Join a chain sprocket to a bought robot wheel, and house the wheel's inner bearing. Take the wheel's inner hub face as zero. That face is 60 mm across, with a boss 34 mm across standing 3 mm out of it. Six M5 screws on a 47.6 mm circle come through the wheel.

The sprocket is 5.3 mm thick with its middle at 15.5 mm. It has a 38 mm bore and six tapped M5 holes on the same circle. The bearing is a 6000, 26 mm across and 8 mm wide, with its far face at 36 mm; a standing spacer of 21 mm runs through to a second bearing in the wheel. The chain pulls with up to 690 N and drives with 29 N m. Two are needed a year.

The bearing belongs at the far end, so the chain pulls between the wheel's two bearings and nothing overhangs.

A 60 mm flange matches the wheel's hub. It is 15.5 − 2.65 = 12.85 mm thick, which puts the sprocket on its chain line. The screws pass through 5.5 mm holes and draw wheel, flange and sprocket together. At 29 N m each has to hold only about 200 N by friction.

Diameters do the centring, not screws. A 34.05 mm socket, 3.5 mm deep, fits over the wheel's boss, and a 37.95 mm spigot carries the sprocket.

The bearing seat is 25.99 mm for a light press fit and 8.3 mm deep. Behind it the bore narrows to 22 mm, which gives the bearing a ledge and clears the spacer.

I turn and bore it from 6061-T6 bar and drill the screw holes in a jig.

The part in FreeCAD (millimetres):

```python
"""Front hub."""

import FreeCAD as App
import Part
from FreeCAD import Vector

M5_HOLE = 5.5
WHEEL_Y = 297
WHEEL_BEARING = (10, 26, 8)
SEAT_LEDGE = 2
SEAT_FLOAT = 0.3
SEAT_FIT = 0.01
LEAD_IN = 0.5
TOOTH_W = 5.3
FRONT_CHAIN_Y = 267.5
WHEEL_HUB_D = 60
WHEEL_HUB_W = 28
WHEEL_BOSS_D = 34
WHEEL_BOSS_W = 34
WHEEL_PCD = 47.6
WHEEL_SCREWS = 6
SPROCKET_BORE = 38
HUB_L = 36
FRONT_FLANGE_L = WHEEL_Y - WHEEL_HUB_W / 2 - FRONT_CHAIN_Y - TOOTH_W / 2


def half_section(*points):
    """The half section of a turned piece, from its radii and heights."""
    corners = [Vector(r, 0, z) for r, z in points]
    return Part.Face(Part.makePolygon(corners + corners[:1]))


HUB_SOCKET_D, HUB_SOCKET_L, SPIGOT_D = WHEEL_BOSS_D + 0.05, (WHEEL_BOSS_W - WHEEL_HUB_W) / 2 + 0.5, SPROCKET_BORE - 0.05
HUB_BORE, HUB_SEAT_D, HUB_SEAT_AT = WHEEL_BEARING[1] - 2 * SEAT_LEDGE, WHEEL_BEARING[1] - SEAT_FIT, HUB_L - WHEEL_BEARING[2] - SEAT_FLOAT
HUB_SEAT = [(HUB_SEAT_D / 2 + LEAD_IN, HUB_L), (HUB_SEAT_D / 2, HUB_L - LEAD_IN), (HUB_SEAT_D / 2, HUB_SEAT_AT), (HUB_BORE / 2, HUB_SEAT_AT)]
HUB_SOCKET = [(HUB_SOCKET_D / 2 + LEAD_IN, 0), (HUB_SOCKET_D / 2, LEAD_IN), (HUB_SOCKET_D / 2, HUB_SOCKET_L), (HUB_BORE / 2, HUB_SOCKET_L)]


def hub_outline(flange):
    return [
        (WHEEL_HUB_D / 2, 0),
        (WHEEL_HUB_D / 2, flange),
        (SPIGOT_D / 2, flange),
        (SPIGOT_D / 2, HUB_L - LEAD_IN),
        (SPIGOT_D / 2 - LEAD_IN, HUB_L),
    ]


flange = FRONT_FLANGE_L

section = half_section(*hub_outline(flange), *HUB_SEAT, *reversed(HUB_SOCKET))
hub = section.revolve(Vector(0, 0, 0), Vector(0, 0, 1), 360)

hole = Part.makeCylinder(M5_HOLE / 2, flange, Vector(WHEEL_PCD / 2, 0, 0))
holes = [hole.rotated(Vector(0, 0, 0), Vector(0, 0, 1), i * 360 / WHEEL_SCREWS) for i in range(WHEEL_SCREWS)]
hub = hub.cut(holes)

result = hub
Part.show(result)
```
